Each finger of a robot's gripper swings on its own small servo, and this piece carries the finger. Two a year.

From the swing axis and the servo's mid-plane, in mm:

- Front: an output disc with its face at 21, a boss 8 across and 2 high, and four M2 threads on a 16 circle.
- Back: no disc, only an M3 thread in a seat at 19. A plastic bush, 8 across, is screwed onto the seat from outside, last of all.
- Case: 32 wide, 11.5 from axis to nose, the tail on the other side.
- Swing: 27° to 117° from straight ahead.
- Finger: a 3 mm plate with four M3 screws, 12 apart across the axis and 18 along it, put in from the finger's side.
- The finger is pushed with 36 N, 60 in front of the mid-plane. Stall torque is 1.5 N m.

The push lies outside the servo, so one cheek on the disc alone would twist it. Taken on both sides, the disc sees about 67 N and the bush 31 N. A U of 1.5 mm 5052 sheet, 42.2 inside and 24 wide, does that.

The two cheeks differ because the servo does:

- The front one is forked, with an 8.2 slot that slides over the boss, and three M2 screws. At stall they carry 1500 / (3 x 8) = 63 N each.
- The rear one is a closed eye with an 8.2 hole. It can be closed because the bush goes in afterwards, and a full ring takes load in every direction.

The base lies 26.5 from the axis, so at 117° its inner corner still clears the case's side by about 0.8. Its four 4.2 holes take M3 clinch nuts, since no spanner reaches inside.

The model, in CadQuery:

```python
"""Finger bracket. The base's outside lies on z = 0, and the swing axis runs along y at z = 26.5.
The servo's mid-plane is y = 0, with its front toward -y."""

import math
import cadquery as cq

CLEAR = {2: 2.3, 2.5: 2.8, 3: 3.4, 3.5: 3.8, 4: 4.5, 6: 6.6}
CLINCH_HOLE = 4.2
LIGHT = {"depth": 35, "boss": 8, "pcd": 16, "holes": 4}  # Dynamixel AX-12A
HORN_GAP = 0.5
HORN_T = 3
HORN_SCREW = {22: 2.5, 16: 2}  # by the horn's hole circle
THIN = 1.5
FORK_PLAY = 0.2  # a bent U is this much wider than what slides into it
KNUCKLE_H, KNUCKLE_W, KNUCKLE_PAST, KNUCKLE_EYE, KNUCKLE_SLOT, FINGER_HOLES = 26.5, 24, 3.5, 8, (12, 4, 11), (12, 18)
FINGER_BUSH = {"outside": 8}
FINGER_BUSH_PLAY = 0.2


def polar(r, angle):
    return (r * math.cos(math.radians(angle)), r * math.sin(math.radians(angle)))


def channel(span, t, height, width):
    """Sheet bent to a U: the base's outside lies on z = 0, and the cheeks stand span apart along y."""
    inside = (
        cq.Workplane("XY", origin=(0, 0, t))
        .box(width, span, height - t, centered=(True, True, False))
        .edges("|X and <Z")
        .fillet(t)
    )
    return (
        cq.Workplane("XY")
        .box(width, span + 2 * t, height, centered=(True, True, False))
        .edges("|X and <Z")
        .fillet(2 * t)
        .cut(inside)
    )


def horn_z(servo):
    return servo["depth"] / 2 + HORN_GAP + HORN_T


def fork_holes(servo):
    """The horn's holes that a forked cheek takes, on the half toward the bracket's base; x runs from the axis to the base."""
    return [polar(servo["pcd"] / 2, 360 * k / servo["holes"] - 90) for k in range(servo["holes"] // 2 + 1)]


def forked_cheek(servo, axis, width, past):
    """A cheek that takes half of a horn, and seats on its boss."""
    fork = (
        cq.Workplane("XZ", origin=(0, 0, axis + past))
        .slot2D(2 * past + servo["boss"] + FORK_PLAY, servo["boss"] + FORK_PLAY, 90)
        .extrude(servo["depth"])
    )
    screws = (
        cq.Workplane("XZ")
        .pushPoints([(y, axis - x) for x, y in fork_holes(servo)])
        .circle(CLEAR[HORN_SCREW[servo["pcd"]]] / 2)
        .extrude(servo["depth"])
    )
    return (
        cq.Workplane("XZ", origin=(0, 0, (axis + past) / 2))
        .rect(width, axis + past)
        .extrude(servo["depth"])
        .edges("|Y and >Z")
        .fillet(past - 1)
        .cut(fork)
        .cut(screws)
    )


slot_l, slot_w, slot_z = KNUCKLE_SLOT
front = forked_cheek(LIGHT, KNUCKLE_H, KNUCKLE_W, KNUCKLE_PAST)

bush_hole = (
    cq.Workplane("XZ", origin=(0, 0, KNUCKLE_H))
    .circle((FINGER_BUSH["outside"] + FINGER_BUSH_PLAY) / 2)
    .extrude(-LIGHT["depth"])
)
rear = (
    cq.Workplane("XZ", origin=(0, 0, (KNUCKLE_H + KNUCKLE_EYE) / 2))
    .rect(KNUCKLE_W, KNUCKLE_H + KNUCKLE_EYE)
    .extrude(-LIGHT["depth"])
    .edges("|Y and >Z")
    .fillet(KNUCKLE_EYE)
    .cut(bush_hole)
)

slots = (
    cq.Workplane("XY", origin=(0, 0, slot_z))
    .box(slot_l, 2 * LIGHT["depth"], slot_w)
    .edges("|Y")
    .fillet(1.5)
)
clinch_holes = cq.Workplane("XY").rarray(*FINGER_HOLES, 2, 2).circle(CLINCH_HOLE / 2).extrude(THIN)

result = (
    channel(2 * horn_z(LIGHT) + FORK_PLAY, THIN, KNUCKLE_H + KNUCKLE_EYE, KNUCKLE_W)
    .intersect(front.union(rear))
    .cut(slots)
    .cut(clinch_holes)
    .clean()
)
```
